On the vehicle's side, two live copper strips take charging current, 29 V and 30 A, from a station's brushes. We need the part that carries the strips and keeps them off the steel behind.

Work from the point midway between the steel face's two M5 nuts, which sit at x ±50, y 0. The face is 174 mm wide and reaches from 86 mm above that point to 118 mm below it. Behind each strip, and centred on it, the steel has an opening 120 mm wide and 32 mm high. The strips are 120 by 30 by 8 mm with 8 mm corner radii and a 2 mm chamfer round the front, centred at y ±40. M6 screws go through each at x −42, 0 and 42 into the space behind, where the cables join. Each screw has a 12 mm metal sleeve, 11 mm long, between strip and rear washer.

Brushes press with about 50 N and may arrive from the ends or from above or below, as the vehicle drives past or moves in sideways. They must not catch. Indoor dust; 40 a year.

The part must insulate and let brushes slide over it, so it is acetal, milled from plate in one set-up. At 174 by 172 mm it covers all but the lowest 32 mm of the steel face, and it is 15 mm thick.

All four edges fall by 6 mm over 22 mm. A brush from any side meets a slope of about 15° and climbs onto the face.

The strips lie in pockets 6 mm deep. The pockets hold them in place, and 2 mm of copper still stands proud for the brushes. The strips' chamfer takes up all of that, so a brush meets a slope. Pockets of 4 mm would suit the 11 mm sleeves, but would leave a square step of 2 mm below the chamfer, which can catch a brush. The floor is now 9 mm thick, so we ask the sleeves' designer to shorten them from 11 to 9 mm; at 11 mm they would hold the strips 2 mm off the floor, and the step would be back. About 50 mm of plastic separates the two strips.

Plastic creeps under a tight screw, and a loose joint at 30 A gets hot. The pocket floor is therefore as thick as the shortened sleeves are long, 9 mm, and has 12.2 mm holes for them, so the screws clamp on metal. The block's own two M5 screws are countersunk, so that nothing stands in a brush's way.

The part in CadQuery (millimetres):

```python
"""Contact block."""

import cadquery as cq

CLEAR = {3: 3.4, 4: 4.5, 5: 5.5, 6: 6.6, 8: 9, 10: 11}  # clearance holes, ISO 273


def pair(x, y):
    return [(-x, y), (x, y)]


CONTACT_SIZE = (174, 172, 15)
CONTACT_RAMP, CONTACT_SCREWS = (22, 6), pair(50, 0)
STRIP, STRIP_RISE, STRIP_SUNK, STRIP_SCREW_X = (120, 30, 8), 40, 6, (-42, 0, 42)  # only the strips' 2 mm chamfer stands proud
STRIP_SLEEVE = (6.4, 12, CONTACT_SIZE[2] - STRIP_SUNK)  # takes the screw's load off the plastic: bore, diameter, length


def ramped(length, height, t, ramp, plane="XZ"):
    """A plate whose ends are ramps for the charger's brushes."""
    x, (run, drop) = length / 2, ramp
    return (
        cq.Workplane(plane)
        .polyline([(-x, 0), (x, 0), (x, t - drop), (x - run, t), (run - x, t), (-x, t - drop)])
        .close()
        .extrude(height / 2, both=True)
    )


STRIP_SCREWS = [(x, y) for x in STRIP_SCREW_X for y in (-STRIP_RISE, STRIP_RISE)]


def make_contact_block():
    length, height, t = CONTACT_SIZE
    plate = ramped(length, height, t, CONTACT_RAMP).intersect(ramped(height, length, t, CONTACT_RAMP, "YZ"))
    pockets = (
        cq.Workplane("XY", origin=(0, 0, t - STRIP_SUNK))
        .pushPoints([(0, -STRIP_RISE), (0, STRIP_RISE)])
        .rect(STRIP[0] + 0.4, STRIP[1] + 0.4)
        .extrude(STRIP_SUNK)
        .edges("|Z")
        .fillet(8.2)
    )
    return (
        plate.cut(pockets)
        .faces(">Z")
        .workplane(origin=(0, 0, t))
        .pushPoints(STRIP_SCREWS)
        .hole(STRIP_SLEEVE[1] + 0.2)
        .faces(">Z")
        .workplane(origin=(0, 0, t))
        .pushPoints(CONTACT_SCREWS)
        .cskHole(CLEAR[5], 2.24 * 5, 90)
    )


result = make_contact_block()
```
